Three 1.5 mm wires, bundled to 3.3 mm, leave a closed motor housing through a notch in its steel wall; this piece seals the notch and protects the wires. Take depths from the plate that closes the notch's open side, and radii from the shaft. The wall lies between radii 35.6 and 36.5 mm, but bends outward over the last 2.9 mm to the plate. The notch is 7 mm wide at its floor, with 1 mm corners there, 8.3 mm deep, and widens 12° a side toward the plate. The bundle runs radially at 4.8 mm depth. Inside, the face of a 1.6 mm circuit board lies at 11.7 mm, with a 2.2 mm hole at radius 31.2 mm that can hold the piece until the wall slides over it from the far side. A rotor turns 3.5 mm behind the board. A cable tie on the bundle bears on the inner face with up to 40 N. The air is dry and warm; 300,000 are used yearly.

The piece has to seal, take a pull and stay put during assembly, so I mould it in EPDM, which is soft enough to be squeezed and stands the warmth.

Its core is a wedge with the notch's own 12° flare. It stands 0.5 mm past the wall's edge, so closing the housing presses it against the plate.

A groove takes the wall with 0.15 mm play on each side, and its mouth opens by 0.6 mm a side to lead the wall in. The inner lip overlaps the notch by 1.5 mm. Along the straight 5.4 mm of wall on both sides that is about 16 mm², so a 40 N pull gives 2.5 MPa. A small toe outside, below the notch's floor, stops the piece from being pushed inward.

A foot 1.5 mm thick carries a 2.4 mm peg, which is tight in the 2.2 mm hole and chamfered at its tip.

The hole for the wires doesn't seal by itself: its 8.6 mm² hold 5.3 mm² of wire, so about 3 mm² stays open between them. I fill these gaps along the hole's 5.2 mm with neutral-cure silicone of the alkoxy kind, which doesn't corrode the board's copper, as the oxime kind can. The wires are coated with it, also between each other, before they are drawn into the hole, and it is wiped flush inside, where the cable tie bears. It barely sticks to EPDM, but closing the housing squeezes the piece onto it. It cures from both ends, 2.6 mm deep from each, so the piece rests for two days before it goes onto the board.

The model, in FreeCAD:

```python
"""Grommet: a wedge that fills the notch, a lip inside the wall, a toe outside it, and a foot whose peg holds it on the board until the cover comes.

The flange is the plate, and the cover has the notched wall. The shaft is the z axis, the plate's inner face lies at z = 0 with depths negative, and the wires leave along +x.
Only LEAD_Z, NOTCH_Z, STACK_Z and BOARD_Z count from the plate's outer face, FLANGE_T further."""

import math
import FreeCAD as App
import Part
from FreeCAD import Vector

FLANGE_T = 1.21  # 18 gauge strip
COVER_D = 73
COVER_T = 0.91  # 20 gauge strip
LEAD_Z = -6
BUNDLE_D = 3.3  # round the three wires; silicone fills the gaps between them
NOTCH_W = 7  # at its floor
NOTCH_FLARE = 12  # degrees a side
NOTCH_Z = -9.5
NOTCH_CORNER = 1
GROMMET_IN_R = 33.3
GROMMET_OUT_R = 38.5
GROMMET_LIP = 1.5
GROMMET_PLAY = 0.15  # each side of the cover's wall
GROMMET_LEAD = 0.6  # each side of the groove's mouth
GROMMET_SQUEEZE = 0.5  # the crimped cover presses it onto the flange
GROMMET_FOOT_W = 4
GROMMET_FOOT_T = 1.5
GROMMET_PEG_R = 31.2
GROMMET_PEG_D = 2.4  # tight in the board
GROMMET_PEG_L = 2.8
LEAD_IN = 0.4
STACK_Z = -20  # front of the motor's iron, behind the board
LEDGE_H = 5.5  # from there to the board's back
BOARD_T = 1.6
BOARD_Z = STACK_Z + LEDGE_H
NOTCH_DEPTH = -NOTCH_Z - FLANGE_T


def tan(degrees):
    return math.tan(math.radians(degrees))


def notch_outline(wider=0, depth=NOTCH_DEPTH):
    """The lead's notch, seen from outside. It flares toward the rim, so it finds the grommet and closes on it only when home."""
    floor, mouth = (NOTCH_W / 2 + wider + (NOTCH_DEPTH + z) * tan(NOTCH_FLARE) for z in (-depth, GROMMET_SQUEEZE))
    flare, half = math.radians(NOTCH_FLARE), math.radians((90 - NOTCH_FLARE) / 2)
    setback = NOTCH_CORNER * math.tan(half)  # from the sharp corner to the ends of its arc
    right = [
        Vector(0, floor - setback, -depth),
        Vector(0, floor - setback + NOTCH_CORNER * math.sin(half), -depth + NOTCH_CORNER * (1 - math.cos(half))),
        Vector(0, floor + setback * math.sin(flare), -depth + setback * math.cos(flare)),
        Vector(0, mouth, GROMMET_SQUEEZE),
    ]
    left = [Vector(0, -p.y, p.z) for p in right]
    curves = [
        Part.LineSegment(left[0], right[0]),
        Part.Arc(right[0], right[1], right[2]),
        Part.LineSegment(right[2], right[3]),
        Part.LineSegment(right[3], left[3]),
        Part.LineSegment(left[3], left[2]),
        Part.Arc(left[2], left[1], left[0]),
    ]
    return Part.Face(Part.Wire([c.toShape() for c in curves]))


def grommet_foot():
    """Heights of the foot's top and underside; the squeeze lifts it off the board."""
    under = BOARD_Z + BOARD_T + FLANGE_T + GROMMET_SQUEEZE
    return under + GROMMET_FOOT_T, under


inner, outer = COVER_D / 2 - COVER_T - GROMMET_PLAY, COVER_D / 2 + GROMMET_PLAY
mouth, (top, under) = -NOTCH_DEPTH - GROMMET_LIP, grommet_foot()
split = inner + GROMMET_PLAY  # lip and toe meet inside the groove, which parts them

# lip
lip = notch_outline(GROMMET_LIP, -under).translated(Vector(GROMMET_IN_R, 0, 0))
lip = lip.extrude(Vector(split - GROMMET_IN_R, 0, 0))

# toe
toe_w = NOTCH_W - 2 * NOTCH_CORNER
toe = Part.makeBox(GROMMET_OUT_R - split, toe_w, GROMMET_LIP, Vector(split, -toe_w / 2, mouth))

# groove for the wall, drawn on the far side to keep its seam off the grommet
profile = [(inner, 1), (inner, -NOTCH_DEPTH), (inner - GROMMET_LEAD, mouth), (inner - GROMMET_LEAD, under), (outer + GROMMET_LEAD, under),
           (outer + GROMMET_LEAD, mouth), (outer, -NOTCH_DEPTH), (outer, 1)]
points = [Vector(-r, 0, z) for r, z in profile]
groove = Part.Face(Part.makePolygon(points + points[:1])).revolve(Vector(0, 0, 0), Vector(0, 0, 1), 360)

# wedge
wedge = notch_outline().translated(Vector(GROMMET_IN_R, 0, 0))
wedge = wedge.extrude(Vector(GROMMET_OUT_R - GROMMET_IN_R, 0, 0))

# foot
half_w = GROMMET_FOOT_W / 2
a, b = Vector(GROMMET_PEG_R, half_w, under), Vector(GROMMET_PEG_R, -half_w, under)
c, d = Vector(GROMMET_IN_R, -half_w, under), Vector(GROMMET_IN_R, half_w, under)
foot = Part.Face(Part.Wire([
    Part.Arc(a, Vector(GROMMET_PEG_R - half_w, 0, under), b).toShape(),
    Part.LineSegment(b, c).toShape(),
    Part.LineSegment(c, d).toShape(),
    Part.LineSegment(d, a).toShape(),
])).extrude(Vector(0, 0, top - under))

peg_z = under - GROMMET_PEG_L
peg = Part.makeCylinder(GROMMET_PEG_D / 2, GROMMET_PEG_L, Vector(GROMMET_PEG_R, 0, peg_z))
peg = peg.makeChamfer(LEAD_IN, [e for e in peg.Edges if e.BoundBox.ZMax < peg_z + 0.01])

bundle = Part.makeCylinder(BUNDLE_D / 2, GROMMET_OUT_R, Vector(0, 0, LEAD_Z + FLANGE_T), Vector(1, 0, 0))

grommet = lip.cut(groove).multiFuse([toe.cut(groove), wedge, foot, peg]).removeSplitter()
grommet = grommet.cut(bundle).removeSplitter()

result = grommet
Part.show(result)
```
